A robot arm is kept under slight air pressure so that solvent vapour can't enter. Halfway up the arm, a hand hole is closed by a flat lid, and this part seals the joint.

- Hand hole 84 mm in diameter, in a machined round face about 125 mm across.
- Lid: aluminium, 4.76 mm thick, 122 mm across.
- Four M5 screws on a 104 mm circle, evenly spaced, pass through the joint.
- Inside pressure of some 20 mbar; outside, paint mist, water and cleaning thinner.
- The lid comes off for service and goes back on with the same seal.
- It must not reach into the hand hole, where cables are drawn through.
- Yearly need: 300.

Thinner rules out ordinary rubber, so the seal is fluoroelastomer (FKM) sheet, which withstands hydrocarbon thinners, though not ketones or esters. The pressure is tiny, and a flat ring between two faces is enough. At 300 a year it is cut by water jet, which needs no die. It must not be cut by laser: burnt FKM gives off hydrogen fluoride, which is toxic and corrosive.

The ring is 122 mm outside, level with the lid, and 84 mm inside, level with the hand hole. That gives a band 19 mm wide. Four holes of 5.5 mm let the screws through and keep the ring in place while the lid goes on. Inside them 7.2 mm of rubber remains, so the seal runs unbroken between the screws and the room.

The sheet is 1.5 mm thick and is squeezed by about 0.2 mm. With screws some 74 mm apart, a thin seal and light squeeze keep the lid from bowing between them.

CAD program (OpenSCAD, mm):

```openscad
// Middle lid gasket.

$fn = 192;

CLEAR = 5.5;  // M5
GASKET = 1.5;

// bore, screws
d = 84;
count = 4;

t = GASKET;
eps = 0.01;

module circle_of(d, count, first = 0) {
    for (k = [0 : count - 1])
        rotate(first + 360 * k / count)
            translate([d / 2, 0, 0])
                children();
}

module bore(d, z0, z1) {
    translate([0, 0, z0 - eps])
        cylinder(d = d, h = z1 - z0 + 2 * eps);
}

difference() {
    cylinder(d = d + 38, h = t);
    circle_of(d + 20, count, 180 / count)
        bore(CLEAR, 0, t);
    bore(d, 0, t);
}
```
